Please design the grip on top of a laboratory bench stand. Wet gloved fingers carry the stand by it and unscrew it for cleaning, so expect a 75 N upward jerk and up to 2 N m of twist.

It closes a hollow polypropylene stem and is joined to it for good. The stem ends in a round flange, 40 mm across and 3.5 mm thick, open in the middle to 35.5 mm. Take the flange's underside as zero; the grip's lower edge lies level with it. A moulding gate may leave a small stub on the flange's edge, in the lowest 1 mm. Plungers of stored pipettes stand up to about this level, 26 mm or more from the axis, and the grip must not touch them.

Liquid must not pool on it or get inside; it is wiped with ethanol and bleach. Quantity: 5,000 a year.

A permanent, tight joint to a polypropylene stem means welding, and welding means the same plastic. The cap is injection moulded in polypropylene.

It is a shallow dome, 46 mm across and 8 mm high, so liquid runs off and 3 mm stays free beside the nearest plunger. Sixteen flutes, 1.2 mm deep, give wet gloves a hold. They run along the mould's pull and need no slides.

The flange enters from below, which keeps the seam out of sight. The mouth is 40.8 mm wide and narrows over the first millimetre, so it clears the gate stub. A 40.2 mm bore then centres the flange before it meets a step of 39.2 mm. Ultrasound melts that 0.4 mm a side over 1.5 mm of height. The ring has about 187 mm² in shear, so 75 N gives 0.4 MPa and 2 N m about 0.5 MPa. The dome is 2.5 mm thick at its centre.

The part in CadQuery (millimetres):

```python
"""Knob cap."""

import math
import cadquery as cq

WALL = 2.5
DRAFT = 1
CAP_D, CAP_H, CAP_RIM_H, CAP_ROUND = 46, 8, 5.5, 2
FLUTES = 16
FLUTE_D = 4.8
FLUTE_DEPTH = 1.2
FLANGE_D, FLANGE_T, LEDGE = 40, 3.5, 1  # seam under the cap
WELD_LAP, WELD_L, PILOT_PLAY = 0.4, 1.5, 0.1  # shear joint, a side: a pilot guides the flange onto a step, which melts
MOUTH_H, MOUTH_PLAY = 1, 0.4  # the cap's lead-in clears the flange's gate


def tan(degrees):
    return math.tan(math.radians(degrees))


def dome_middle(top, end):
    """Middle of the arc that leaves the axis level at height top and runs to end."""
    drop = top - end[1]
    radius = (end[0] ** 2 + drop**2) / (2 * drop)
    angle = math.asin(end[0] / radius) / 2
    return radius * math.sin(angle), top - radius * (1 - math.cos(angle))


edge = (CAP_D / 2 - CAP_RIM_H * tan(DRAFT), CAP_RIM_H)
ledge = (FLANGE_D / 2 - LEDGE, FLANGE_T)
pilot_r, weld_r, step_z = FLANGE_D / 2 + PILOT_PLAY, FLANGE_D / 2 - WELD_LAP, FLANGE_T - WELD_L

cap = (
    cq.Workplane("XZ")
    .moveTo(0, CAP_H)
    .threePointArc(dome_middle(CAP_H, edge), edge)
    .lineTo(CAP_D / 2, 0)
    .lineTo(FLANGE_D / 2 + MOUTH_PLAY, 0)
    .lineTo(pilot_r, MOUTH_H)
    .lineTo(pilot_r, step_z)
    .lineTo(weld_r, step_z + WELD_LAP)
    .lineTo(weld_r, FLANGE_T)
    .lineTo(*ledge)
    .threePointArc(dome_middle(CAP_H - WALL, ledge), (0, CAP_H - WALL))
    .close()
    .revolve(360, (0, 0, 0), (0, 1, 0))
    .edges(cq.selectors.NearestToPointSelector((0, 0, CAP_RIM_H)))
    .fillet(CAP_ROUND)
)

flutes = (
    cq.Workplane("XY")
    .polarArray(CAP_D / 2 + FLUTE_D / 2 - FLUTE_DEPTH, 180 / FLUTES, 360, FLUTES)
    .circle(FLUTE_D / 2)
    .extrude(CAP_H, taper=-DRAFT)
)

result = cap.cut(flutes)
```
